The front half of a robot's body skin; it carries the glass over the screen. 300 a year, with little money for tools.

Datum: foot of the lit screen on the glass's front plane, 485 above the floor and 193 ahead of the base's axis. The plane leans back 18 degrees.
- Glass: an oval 444 x 936, its foot 176.5 below the datum, 3 thick, on 1 mm tape. Visitors press with 30 N.
- Display: 365 x 630, centred 299 up, its front 6 behind the plane. Allow 2 mm of misplacement.
- Touch controller: 44 x 14, at 48 left (seen from the front), 626 up.
- Lamps: an arc of radius 195 about a point 54 up, over the lowest 100 degrees.
- Camera sleeve: 7.9 across, 764 up.
- Fixing: four bosses, 22 across, bonded behind the skin's front and screwed to the frame, 120 to either side, 55 below and 655 above the datum.
- Rear shell: meets it on the flanks at y = -9, -51, 1 and 46 (from the base's axis, rear positive) at heights 320, 625, 975 and 1,140.
- A scanner needs the space below 252 free.

Stay within 600 across and 1,350 tall.

A skin a metre tall at 300 a year doesn't pay for an injection mould. I vacuum-form it from ABS sheet over a raised tool, rout the seam and the openings, and paint it. The wall is 3 mm.

Forming needs a shape that lifts off its tool. The seam given runs along the body's widest line, so there is no undercut behind it, and I round the flanks a little all the way so that they keep some draft.

The front is one flat face, 4 behind the glass's front: 3 for the pane and 1 for the tape. Its edge is rounded by 5. The display reaches 1 mm into the wall's thickness, so it needs a real opening: 371 x 636, 3 clear all round, with a 56 x 26 bay for the touch controller. That still leaves 36 mm of flat face beside it at the pane's widest, for the tape to carry the press. An 8 mm slot lets the lamps through, and an 8 mm hole the camera's sleeve. The skin ends 252 above the floor.

The part in build123d (millimetres):

```python
"""Front shell. The origin is on the floor at the base's axis, with z up and the front toward -y; FACE sits at the brief's datum."""

import functools
import math
from build123d import *

def sin(degrees):
    return math.sin(math.radians(degrees))


def cos(degrees):
    return math.cos(math.radians(degrees))


def tan(degrees):
    return math.tan(math.radians(degrees))


def pair(x, y=0):
    return [(x, y), (-x, y)]


WALL = 3
LEAN = 18
FACE = Plane((0, -193, 485), (1, 0, 0), (0, -cos(LEAN), sin(LEAN)))  # front of the panel, from the foot of the lit screen
BODY_FOOT = 252
BODY_EDGE_R = 5
BODY_ROWS = [  # height, half width, y of the front, of the widest line and of the back, fullness of the front
    (238, 270.5, -263, 0, 270.5, 2.1),
    (280, 269.5, -254, -4, 270, 2.5),
    (320, 267.5, -246, -9, 268, 3.2),
    (365, 264, -242, -16, 265, 4),
    (415, 259.5, -238, -25, 259, 4.4),
    (475, 253, -235, -35, 250, 4.4),
    (545, 246, -231, -45, 238, 4.4),
    (625, 240.5, -225, -51, 222, 4.4),
    (715, 236.5, -215, -49, 204, 4.4),
    (805, 234, -199, -37, 186, 4.4),
    (895, 230.5, -178, -19, 169, 4.4),
    (975, 225, -155, 1, 156, 4.2),
    (1045, 216.5, -129, 20, 144, 4),
    (1100, 202.5, -102, 35, 134, 3.7),
    (1140, 179, -75, 46, 123, 3.7),
    (1170, 149.5, -46, 54, 113, 3.7),
    (1195, 113, -15, 61, 104, 3.7),
    (1212, 74, 15, 65, 93, 3.7),
    (1221, 38, 41, 67, 81, 3.7),
    (1224, 12, 60, 68, 72, 3.7),
]
FLANK_ROUND = 0.3  # share of a plain ellipse in the front, which gives the flanks their draft
SEAM_LINE = [(3, 180), (-9, 320), (-35, 475), (-51, 625), (-37, 805), (1, 975), (46, 1140), (86, 1290)]  # y, z of the shells' seam
SEAM_GAP = 0.8
SCREEN_H = 598
SCREEN_V = SCREEN_H / 2
GLASS_T = 3
TAPE_T = 1
LEDGE = GLASS_T + TAPE_T  # the shell's flat face lies this far behind the face plane
CAMERA_V = 764
APERTURE_D = 8
LAMP_CENTRE, LAMP_R, LAMP_SWEEP = (0, 54), 195, 100
LAMP_SLOT = 8
FOIL_BOX = (44, 14, 6)
FOIL_BOX_AT = (-48, 626)
BACK_LEAN = 10
BACK = Plane((0, 224.5, 287), (-1, 0, 0), (0, cos(BACK_LEAN), sin(BACK_LEAN)))  # the recesses in the body's back are measured from here
SHELL_SCREW_VS = (125, 615)
SHELL_PILLAR = 12
HATCH_SCREW_VS, HATCH_PILLAR = (60, 330), 40  # heights of the screws nearer the middle of the body's back, and how far out the skin's inside lies at them
DIMPLE, DIMPLE_DRAFT, DIMPLE_FLOOR_R, DIMPLE_EDGE_R = (17, 13), 20, 2, 6
WELL_V, WELL_FLOOR, WELL_SIZE = 720, 39, (136, 48)
FRAME_X = 120
DISPLAY = (365, 630, 16)
CROSS_SCREW_X = 50


def section(z, half, front, widest, back, fullness):
    """Points round one level section of the body: elliptic behind the widest line, fuller before it."""
    points = []
    for angle in range(45, 405, 9):
        power, depth = (2, back - widest) if cos(angle) > 0 else (fullness, widest - front)
        reach = FLANK_ROUND + (1 - FLANK_ROUND) * (abs(sin(angle)) ** power + abs(cos(angle)) ** power) ** (-1 / power)
        points.append(Vector(half * reach * sin(angle), widest + depth * reach * cos(angle), z))
    return points


def body_rings(inset):
    """All sections, moved square to the skin by inset; the first and the last stay level."""
    rings = [section(*row) for row in BODY_ROWS]
    moved = [[p - Vector(p.X, p.Y).normalized() * inset for p in rings[0]]]
    for below, ring, above in zip(rings, rings[1:], rings[2:]):
        rise = [(a - p).normalized() + (p - b).normalized() for b, p, a in zip(below, ring, above)]
        moved.append([p - rise[k].cross(ring[(k + 1) % len(ring)] - ring[k - 1]).normalized() * inset for k, p in enumerate(ring)])
    return [*moved, [p - Vector(0, 0, inset) for p in rings[-1]]]


@functools.cache
def capsule(inset):
    return Solid.make_loft([Wire([Edge.make_spline(ring, periodic=True, parameters=list(range(len(ring) + 1)))]) for ring in body_rings(inset)])


def back_recesses(inset):
    """The screw dimples and the button well, larger by inset."""
    grow, height = inset * tan(45 - DIMPLE_DRAFT / 2), 30
    flare = height * tan(DIMPLE_DRAFT)
    places = [*((p, SHELL_PILLAR + WALL, DIMPLE) for p in SHELL_SCREWS), *((p, HATCH_PILLAR + WALL, DIMPLE) for p in HATCH_SCREWS), ((0, WELL_V), WELL_FLOOR, WELL_SIZE)]
    with BuildPart() as recesses:
        for middle, floor, size in places:
            with BuildPart() as recess:
                for rise, more in ((0, grow), (height, grow + flare)):
                    with BuildSketch(BACK.offset(floor - inset + rise)), Locations(middle):
                        SlotOverall(size[0] + 2 * more, size[1] + 2 * more)
                loft(ruled=True)
                fillet(recess.faces().sort_by(Axis(BACK.origin, BACK.z_dir))[0].edges(), DIMPLE_FLOOR_R + inset)
    return recesses.part


@functools.cache
def body(inset):
    """The body as one solid: its outside at inset 0, the room within at inset WALL."""
    solid = capsule(inset).split(FACE.offset(-LEDGE - inset), Keep.BOTTOM)
    solid = solid.fillet(BODY_EDGE_R - inset, solid.faces().filter_by(FACE)[0].edges())
    solid = solid.cut(back_recesses(inset)).solid()
    skin = solid.faces().sort_by(SortBy.AREA)[-1]
    return solid.fillet(DIMPLE_EDGE_R - inset, [edge for mouth in skin.inner_wires() if mouth.bounding_box().center().Y > 100 for edge in mouth.edges()])


@functools.cache
def body_wall():
    """The skin of the whole body, open below; the front shell is cut from it."""
    feet = [body(inset).faces().filter_by(Plane.XY).sort_by(Axis.Z)[0] for inset in (0, WALL)]
    faces = [face for inset in (0, WALL) for face in body(inset).faces() if face not in feet]
    return Solid(Shell([*faces, Face(feet[0].outer_wire(), [feet[1].outer_wire()])]))


def seam_side(way, gap=SEAM_GAP / 2, foot=BODY_FOOT):
    """All that lies behind (way 1) or before (way -1) the seam, above foot."""
    with BuildPart() as room:
        with BuildSketch(Plane.YZ.offset(-400)):
            with BuildLine():
                seam = Spline([(y + way * gap, z) for y, z in SEAM_LINE])
                Polyline(seam @ 1, (way * 400, SEAM_LINE[-1][1]), (way * 400, SEAM_LINE[0][1]), seam @ 0)
            make_face()
        extrude(amount=800)
        split(bisect_by=Plane.XY.offset(foot))
    return room.part


def display_opening():
    """With a bay for the touch foil's controller."""
    with BuildSketch() as opening:
        with Locations((0, SCREEN_V)):
            Rectangle(DISPLAY[0] + 6, DISPLAY[1] + 6)
        with Locations(FOIL_BOX_AT):
            Rectangle(FOIL_BOX[0] + 12, FOIL_BOX[1] + 12)
        fillet(opening.vertices(), 5)
    return opening.sketch


def lamp_arc(width):
    with BuildSketch() as band:
        with BuildLine(mode=Mode.PRIVATE):
            middle = CenterArc(LAMP_CENTRE, LAMP_R, 270 - LAMP_SWEEP / 2, LAMP_SWEEP)
        SlotArc(middle.edge(), width)
    return band.sketch


SHELL_SCREWS = [p for v in SHELL_SCREW_VS for p in pair(FRAME_X, v)]
HATCH_SCREWS = [p for v in HATCH_SCREW_VS for p in pair(CROSS_SCREW_X, v)]

with BuildPart() as shell:
    add(body_wall() & seam_side(-1))
    with BuildSketch(FACE):
        add(display_opening())
        add(lamp_arc(LAMP_SLOT))
        with Locations((0, CAMERA_V)):
            Circle(APERTURE_D / 2)
    extrude(amount=-LEDGE - WALL - 0.5, mode=Mode.SUBTRACT)

result = shell.part
```
